Three rack drives move a router's axes. Each pinion runs in the open at up to 535 rpm, and fingers must not get between it and the rack.

Datum: the pinion's axis, and the outer face of the steel plate that carries the drive.

- Pinion 50.8 mm over its teeth, which lie 6 to 25 mm from the plate.
- The rack's tooth tips pass 22.4 mm from the axis.
- Two M4 threads in the plate, 38 mm either side of the axis, on a line parallel to the rack.
- The pinion's end screw must stay within reach of a key while the drive is out. Once it is in, the machine's frame lies 10 to 20 mm beyond the pinion's end.
- The guard moves with the plate when the mesh is set.
- Oil and wood dust; no load but a hand.
- 600 a year.

The shape is a horseshoe round the pinion, open toward the rack. Its bore has a 27 mm radius, 1.6 mm off the tooth tips, and beside the axis it runs on straight toward the rack. It stops 19 mm from the axis, 3.4 mm short of the rack's teeth: near enough to keep a finger out, with some way left for setting the mesh.

It stands 30 mm off the plate, so it covers the teeth by 5 mm. In place, the frame behind it leaves a gap of 5 to 15 mm, which stops a hand but, at its widest, not every finger: on the two drives that have the 15 mm gap, a finger could reach the meshing teeth through an open end. So a 2.5 mm floor closes that end, within the 30 mm, with a 28 mm hole round the axis for the key to the pinion's screw. The floor lies 2.5 mm off the ends of the teeth, too close for a fingertip in the hole to slip under it. It runs on past the rack's tooth tips to 24 mm from the axis, which leaves 2.9 mm to the steel pad that the rack sits on.

Two ears, 3 mm thick, take the M4 screws. With a 2.5 mm wall the whole guard is one small piece of PA12, which stands oil. Sintering from powder needs no tool for 600 a year and no draft on the wall, so the gap to the teeth stays even along their length.

The model, in CadQuery:

```python
"""Pinion guard. A horseshoe that ends 3 short of the rack, with a floor over the pinion's end, to keep fingers out of the mesh.

The pinion's axis is z, and the rack lies toward +y. The plate's outer face is at z = -12, and the guard stands from it toward -z.
"""

import cadquery as cq

CLEAR = {3: 3.4, 4: 4.5, 5: 5.5, 6: 6.6, 8: 9, 10: 11, 12: 13.5}

RACK_TO_FACE = 37
DRIVE_PLATE = (190, 100, 12)
PINION_GUARD, PINION_GUARD_HOLES = (27, 2.5, 19), [(-38, 0), (38, 0)]
FLOOR_REACH, KEY_HOLE = 24, 28  # the floor runs on past the rack's tooth tips, and lets a key through to the pinion's screw


def horseshoe(r, reach, low, high):
    """A solid half-round toward -y, with straight sides that run to y = reach."""
    return (
        cq.Workplane("XY", origin=(0, 0, low))
        .moveTo(-r, 0)
        .threePointArc((0, -r), (r, 0))
        .lineTo(r, reach)
        .lineTo(-r, reach)
        .close()
        .extrude(high - low)
    )


(radius, wall, reach), top = PINION_GUARD, -DRIVE_PLATE[2]
end = -RACK_TO_FACE - 5

flange = (
    cq.Workplane("XY", origin=(0, 0, top - 3))
    .rect(2 * (PINION_GUARD_HOLES[1][0] + 7), 2 * 12)
    .extrude(3)
    .edges("|Z")
    .fillet(4)
)

guard = (
    flange
    .union(horseshoe(radius + wall, reach, end, top))
    .union(horseshoe(radius + wall, FLOOR_REACH, end, end + wall))
    .cut(horseshoe(radius, FLOOR_REACH, end + wall, top))  # the bore stops at the floor
    .copyWorkplane(cq.Workplane("XY", origin=(0, 0, top)))
    .hole(KEY_HOLE, top - end)
    .copyWorkplane(cq.Workplane("XY", origin=(0, 0, top)))
    .pushPoints(PINION_GUARD_HOLES)
    .hole(CLEAR[4], 3)
)

result = guard
```
